- Lower skin of a survey boat's detachable, sealed bow float.
- Must continue the main hull's lines. At the joint that hull is 315 mm half-wide at the seam and 189 mm deep, with a flat keel pad 170 mm wide, a bottom rising 12 degrees outboard, and sides flared 8 degrees. Its keel runs straight; going forward, the seam climbs 2 degrees from it and each side closes in by about 4 degrees. Leave a 3 mm gap between the skins.
- A deck closes it along the flat seam on a 13 mm flange. A rubber edge strip grips both flanges, 7.5 mm together; the deck's is 3.5 mm.
- A 6 mm end wall is bonded inside, close to the joint.
- May reach 930 mm ahead of the joint.
- Runs at 5 m/s in chop, grounds on slipways, lies in the sun; salt water.
- 30 a year.

Buoyancy and a clean entry are wanted from one watertight skin. I form it from ASA over a plug, to a nominal 4 mm, and trim it on the router. The sides keep the main hull's 8-degree flare, which also lets the skin release.

It starts with the neighbour's section and changes gradually. The keel pad narrows and the keel rises, by 10 mm at 240 mm ahead of the joint and 98 mm at 600. Meanwhile the bottom steepens from 12 to 27 degrees, so the bow parts the chop instead of slapping on it, and rides up a slipway. With its flange it ends about 727 mm ahead of the joint, well inside the room.

The flange is 4 mm thick, which with the deck's 3.5 mm fills the edge strip. A 5 mm radius behind it and 12 mm at the chine keep the sheet from thinning at sharp corners. There are no holes, so the skin itself has nothing to leak.

CAD program (build123d, mm):

```python
"""Bow hull.

x runs to starboard, y forward and z up from the seam; the joint, from which the brief measures, lies at y = 1250.
KEEL_Z and FOREFOOT are given in a second frame, in which the keel is level; SHEER places the seam in it.
"""

import math
from functools import cache
from build123d import *

def sin(degrees):
    return math.sin(math.radians(degrees))


def cos(degrees):
    return math.cos(math.radians(degrees))


def tan(degrees):
    return math.tan(math.radians(degrees))


LENGTH, BEAM = 2000, 720
HULL_WALL = 4
KEEL_Z, SEAM_Z, SHEER_ANGLE = 105, 250, 2
FLANGE = 13
FENDER_OUT = 5
HALF_BEAM = BEAM / 2 - FLANGE - FENDER_OUT
STEM_Y = LENGTH - 2 * (FLANGE + FENDER_OUT)
BEAM_Y, SIDE_R, SIDE_TURN, BOW_R, QUARTER_R = 520, 10000, 4.2, 1900, 20
FLARE, RAKE, CHINE_R = 8, 4, 12
KEEL_HALF, DEADRISE, KNUCKLE_R = 85, 12, 60
JOINT_Y, JOINT_GAP = 1250, 3  # where the bow float parts, and the room between the two shells' ends
FOREFOOT = [(1130, 0, KEEL_HALF, DEADRISE, 0), (JOINT_Y, 0, KEEL_HALF, DEADRISE, 0), (1370, 2, 75, 13, 2), (1490, 10, 58, 16, 6),
            (1610, 26, 40, 20, 10), (1730, 54, 28, 24, 17), (1850, 98, 22, 27, 24), (1980, 166, 20, 28, 32)]
HULL_ROOT_R = 5
SHEER = Pos(0, 0, SEAM_Z) * Rot(SHEER_ANGLE, 0, 0)


def across(y):
    """The plane square to the y axis at y, in either frame; its normal points aft."""
    return Plane((0, y, 0), (1, 0, 0), (0, -1, 0))


def sheer_line(inset=0.0, aft=None, corner=None):
    """The plan of the hull at the seam, drawn in by inset (at the transom by aft): tangent arcs for side, bow and nose."""
    aft = inset if aft is None else aft
    side, ray = Vector(HALF_BEAM - SIDE_R, BEAM_Y), Vector(cos(SIDE_TURN), sin(SIDE_TURN))
    bow = side + ray * (SIDE_R - BOW_R)
    ahead = STEM_Y - bow.Y
    nose_r = (BOW_R**2 - bow.X**2 - ahead**2) / (2 * (BOW_R - ahead))
    nose = Vector(0, STEM_Y - nose_r)
    quarter = Vector(side.X + math.sqrt((SIDE_R - inset) ** 2 - (BEAM_Y - aft) ** 2), aft)
    shoulder = side + ray * (SIDE_R - inset)
    cheek = nose + (nose - bow).normalized() * (nose_r - inset)
    with BuildSketch() as plan:
        with BuildLine():
            RadiusArc(quarter, shoulder, inset - SIDE_R)
            RadiusArc(shoulder, cheek, inset - BOW_R)
            ThreePointArc(cheek, (0, STEM_Y - inset), (-cheek.X, cheek.Y))
            RadiusArc((-cheek.X, cheek.Y), (-shoulder.X, shoulder.Y), inset - BOW_R)
            RadiusArc((-shoulder.X, shoulder.Y), (-quarter.X, aft), inset - SIDE_R)
            Line((-quarter.X, aft), quarter)
        make_face()
        fillet(plan.vertices().group_by(Axis.Y)[0], corner or QUARTER_R - inset)
    return plan.sketch


def vee(y, rise, pad, deadrise, slope, wall):
    """A section of all that lies above the bottom, one wall inside it."""
    reach, top = BEAM / 2 + 20, 700
    lift, panel_lift = wall / cos(slope), wall * math.hypot(1, tan(slope), tan(deadrise))
    half, z = pad - (panel_lift - lift) / tan(deadrise), KEEL_Z + rise + lift
    edge = z + (reach - half) * tan(deadrise)
    with BuildSketch(across(y)) as cut:
        Polygon((-half, z), (half, z), (reach, edge), (reach, top), (-reach, top), (-reach, edge), align=None)
        fillet(cut.vertices().group_by(Axis.Y)[0], KNUCKLE_R - wall)
    return cut.sketch


def chine(solid):
    """The sharp edges under the seam where the bottom meets the sides and the transom."""
    found = []
    for edge in solid.edges():
        normals = [face.normal_at(edge @ 0.5) for face in solid.faces() if edge in face.edges()]
        if edge.bounding_box().max.Z < 0 and normals[0].dot(normals[-1]) < cos(18) and not any(n.Y > cos(5) or -n.Y > cos(3) for n in normals):
            found.append(edge)
    return found


@cache
def hull_body(wall, bow=False):
    """The solid hull under the seam, one wall inside the skin; it runs on past the bow joint."""
    with BuildPart() as bottom:
        if bow:
            loft([vee(*row, wall) for row in FOREFOOT])
        else:
            extrude(vee(-30, 0, KEEL_HALF, DEADRISE, 0, wall), amount=-(JOINT_Y + 120))
    with BuildPart() as body:
        loft([Pos(0, 0, -d) * sheer_line(wall / cos(FLARE) + d * tan(FLARE), wall / cos(RAKE) + d * tan(RAKE), QUARTER_R - wall) for d in (-10, 220)], ruled=True)
        add(SHEER.inverse() * bottom.part, mode=Mode.INTERSECT)
        fillet(chine(body.part), CHINE_R - wall)
    return body.part


def flanged(body, low, high, root, radius, width=FLANGE):
    """A body with a flange between two heights, blended into it at the height root."""
    with BuildPart() as brimmed:
        add(body)
        extrude(Pos(0, 0, low) * sheer_line(-width), amount=high - low)
        back = [face for face in brimmed.faces().filter_by(GeomType.PLANE) if abs(face.center().Z - root) < 1e-3 and face.inner_wires()]
        fillet(back[0].inner_wires()[0].edges(), radius)
    return brimmed.part


def shell(outer, inner, up, bow):
    """The skin between two bodies, above (up = 1) or below the seam, ahead of or behind the bow joint."""
    with BuildPart() as skin:
        add(outer)
        add(inner, mode=Mode.SUBTRACT)
        split(bisect_by=Plane.XY, keep=Keep.TOP if up > 0 else Keep.BOTTOM)
        split(bisect_by=joint_plane(bow), keep=Keep.BOTTOM if bow else Keep.TOP)
    return skin.part


@cache
def hull_room(bow):
    return flanged(hull_body(HULL_WALL, bow), 0, 12, 0, HULL_ROOT_R + HULL_WALL, FLANGE + 2)


def joint_plane(bow):
    return across(JOINT_Y + (JOINT_GAP if bow else -JOINT_GAP) / 2)


bow = True

result = shell(flanged(hull_body(0, bow), -HULL_WALL, HULL_WALL / 2, -HULL_WALL, HULL_ROOT_R), hull_room(bow), -1, bow)
```
